Walkers grip the right half of a binocular by this outer layer, which also guards it against knocks and rain; 20,000 are needed a year. Measured from the barrel's front face, the barrel is 147 mm long, with a radius of 29.7 mm in front, 21.5 at 87 mm and 20.5 from 119 mm on; a hinge bridge leaves its inner side at 88.3 to 106.3 mm, from the axis plane to 14.5 mm above, and a strap lug, 3.4 mm thick and 19 mm wide, leaves its outer side at 135.8 mm. The 50 mm light opening in front must stay clear, a 39.6 mm flange follows the barrel behind, a turning scale just behind that needs a fixed mark underneath, a 28 x 8 x 0.8 mm nameplate goes on top at 28 mm, and the front may not exceed 30.95 mm radius, where the other half meets it.

It has to pass over the barrel's widest part and then hug the waist. The tightest closed hoop, 21.5 mm in radius, must open to 29.7, a stretch of 38%. That calls for rubber, and I use EPDM, which stands weather, pressed round a core and stretched off it.

Behind the bridge's window a 0.8 mm slit runs to the rear end. Without it the closed rear could not get past the bridge. Slit, and moulded to the barrel's own size, the rear has no grip of its own, so the rubber is glued to the barrel. The wall is 1.2 mm at the front, where the other half leaves no more room, and 1.7 mm from about 40 mm back, where the hand holds it. A shallow finger scoop on top, deepest at 115 mm, thins it to 1.1 mm, and under the nameplate about 0.7 mm is left.

A lip stands 3 mm ahead of the barrel, so the rubber meets the table or a rock first. Its opening narrows from 51.8 to 50.4 mm. The nameplate sits in a shallow recess with 0.2 mm round it, and a 1 mm wide groove underneath is the mark for the scale.

CAD program (OpenSCAD, mm):

```openscad
// Right armour. x runs rearward from the lip's front edge, 3 mm ahead of the barrel's front face; z is up and the hinge lies toward -y.

$fn = 192;
eps = 0.01;

WAIST = [[1.5, 30.9, 1.2], [12, 30.8, 1.2], [26, 30.5, 1.4], [42, 29.4, 1.7], [58, 27.3, 1.7], [74, 25, 1.7], [90, 23.2, 1.7], [106, 22.4, 1.7], [122, 22.2, 1.7]];  // station, radius, rubber
FRONT_R = WAIST[0][1];
REAR_R = WAIST[len(WAIST) - 1][1];
SKIN = WAIST[len(WAIST) - 1][2];
ARMOUR_LINE = [for (w = WAIST) [w[0], w[1]]];
BARREL_LINE = [for (w = WAIST) [w[0], w[1] - w[2]]];
X_BARREL = 3;
X_BARREL_END = 150;
X_ROUNDING = 147;
X_ARMOUR_END = 152.2;
LIP_R = [25.9, 25.2];
REAR_LIP_R = 19.9;
X_SCOOP = [106, 118, 120];
SCOOP_DEPTH = 0.6;
SCOOP_ANGLES = [68, 92];
X_BADGE = 31;
BADGE = [28, 8, 0.8];
BADGE_CORNER = 1;
BADGE_SEAT = 29.5;
BADGE_LEAN = 4;
X_LUG = 138.8;
LUG_THICK = 3.4;
LUG_BASE = 19;
WINDOW_GAP = 0.4;
WINDOW_TOP = 19;
WINDOW_CORNER = 6;
SEAM = 0.8;  // the armour is slit behind its window, to go round the bridge
X_BRIDGE = 91.3;
X_BRIDGE_END = 109.3;
WEB_TOP = 14.5;
TICK_D = 1;
TICK_DEEP = 0.3;
TICK_LONG = 2.5;
LEFT = 1;  // the way to the hinge, along y
RIGHT = -1;

// Tangents of a smooth cubic through the points p, level at both ends.
function slopes(p, i = 1, c = 0, d = [1, 0]) =
    i == len(p) - 1
        ? [d - c * [1, 0], [1, 0]]
        : let (
            before = norm(p[i] - p[i - 1]),
            after = norm(p[i + 1] - p[i]),
            pull = 3 * (after / before * (p[i] - p[i - 1]) + before / after * (p[i + 1] - p[i])),
            den = 2 * (before + after) - after * c,
            rest = slopes(p, i + 1, before / den, (pull - after * d) / den)
        )
        concat([d - c * rest[0]], rest);

// Points along that cubic, with both ends.
function spline(p, steps = 8) =
    let (m = slopes(p), last = len(p) - 1)
    concat(
        [for (i = [0 : last - 1], k = [0 : steps - 1])
            let (u = k / steps, v = 1 - u, h = norm(p[i + 1] - p[i]))
            p[i] * (1 + 2 * u) * v * v + m[i] * h * u * v * v
                + p[i + 1] * u * u * (3 - 2 * u) - m[i + 1] * h * u * u * v],
        [p[last]]
    );

// Turns a profile of (x, radius) about the x axis, from +y toward +z.
module about_x(angle = 360) {
    rotate([90, 0, 90])
        rotate_extrude(angle = angle)
            mirror([1, -1, 0])
                children();
}

module handed(side) {
    if (side == LEFT)
        children();
    else
        mirror([0, 1, 0]) children();
}

// The room for the barrel, with the openings of both lips.
module armour_room() {
    about_x() {
        difference() {
            polygon(concat(
                spline(BARREL_LINE),
                [
                    [X_BARREL_END, REAR_R - SKIN],
                    [X_BARREL_END, REAR_LIP_R],
                    [X_ARMOUR_END + eps, REAR_LIP_R],
                    [X_ARMOUR_END + eps, 0],
                    [WAIST[0][0], 0]
                ]
            ));
            translate([0, -eps]) square([X_BARREL, 40]);
        }
        // lip
        polygon([
            [-eps, 0],
            [X_BARREL + eps, 0],
            [X_BARREL + eps, LIP_R[1]],
            [X_BARREL, LIP_R[1]],
            [0, LIP_R[0]],
            [-eps, LIP_R[0]]
        ]);
    }
}

module armour_body() {
    nose = WAIST[0][0];
    run = X_ARMOUR_END - X_ROUNDING;
    drop = SKIN - 0.2;
    rounding = (run * run + drop * drop) / (2 * drop);
    sweep = asin(run / rounding);

    about_x()
        polygon(concat(
            [[0, 0]],
            [for (k = [0 : 11]) let (a = 90 * k / 12)
                [nose * (1 - cos(a)), FRONT_R - nose + nose * sin(a)]],
            spline(ARMOUR_LINE),
            [for (k = [0 : 11]) let (a = sweep * k / 12)
                [X_ROUNDING + rounding * sin(a), REAR_R - rounding * (1 - cos(a))]],
            [[X_ARMOUR_END, REAR_R - drop], [X_ARMOUR_END, 0]]
        ));
}

module window() {
    x0 = X_BRIDGE - WINDOW_GAP;
    x1 = X_BRIDGE_END + WINDOW_GAP;

    translate([0, FRONT_R, 0])
        rotate([90, 0, 0])
            linear_extrude(FRONT_R - 4)
                polygon([
                    [x0, 0],
                    [x1, 0],
                    [x1, WEB_TOP + WINDOW_GAP],
                    [x1 - WINDOW_CORNER, WINDOW_TOP],
                    [x0 + WINDOW_CORNER, WINDOW_TOP],
                    [x0, WEB_TOP + WINDOW_GAP]
                ]);
}

module slit() {
    translate([X_BRIDGE_END, 0, 0])
        cube([X_ARMOUR_END, FRONT_R, SEAM]);
}

module lug_window() {
    translate([X_LUG, -REAR_R, 0])
        cube([LUG_THICK + 3 * WINDOW_GAP, 12, LUG_BASE], center = true);
}

module scoop() {
    rotate([SCOOP_ANGLES[0], 0, 0])
        about_x(SCOOP_ANGLES[1] - SCOOP_ANGLES[0])
            polygon([
                [X_SCOOP[0], REAR_R + 0.3],
                [X_SCOOP[1], REAR_R - SCOOP_DEPTH],
                [X_SCOOP[2], REAR_R + 0.3]
            ]);
}

module badge() {
    translate([X_BADGE, 0, BADGE_SEAT])
        rotate([0, BADGE_LEAN, 0])
            linear_extrude(3)
                offset(r = BADGE_CORNER)
                    square([
                        BADGE[0] + WINDOW_GAP - 2 * BADGE_CORNER,
                        BADGE[1] + WINDOW_GAP - 2 * BADGE_CORNER
                    ], center = true);
}

// index of the dioptre scale
module tick() {
    translate([X_ROUNDING, 0, -REAR_R])
        cube([2 * TICK_LONG, TICK_D, 2 * TICK_DEEP], center = true);
}

// The armour as a solid, with its windows toward +y and -y.
module armour_outside(side) {
    difference() {
        armour_body();
        window();
        slit();
        lug_window();
        scoop();
        if (side == RIGHT) {
            badge();
            tick();
        }
    }
}

side = RIGHT;

handed(side)
    difference() {
        armour_outside(side);
        armour_room();
    }
```
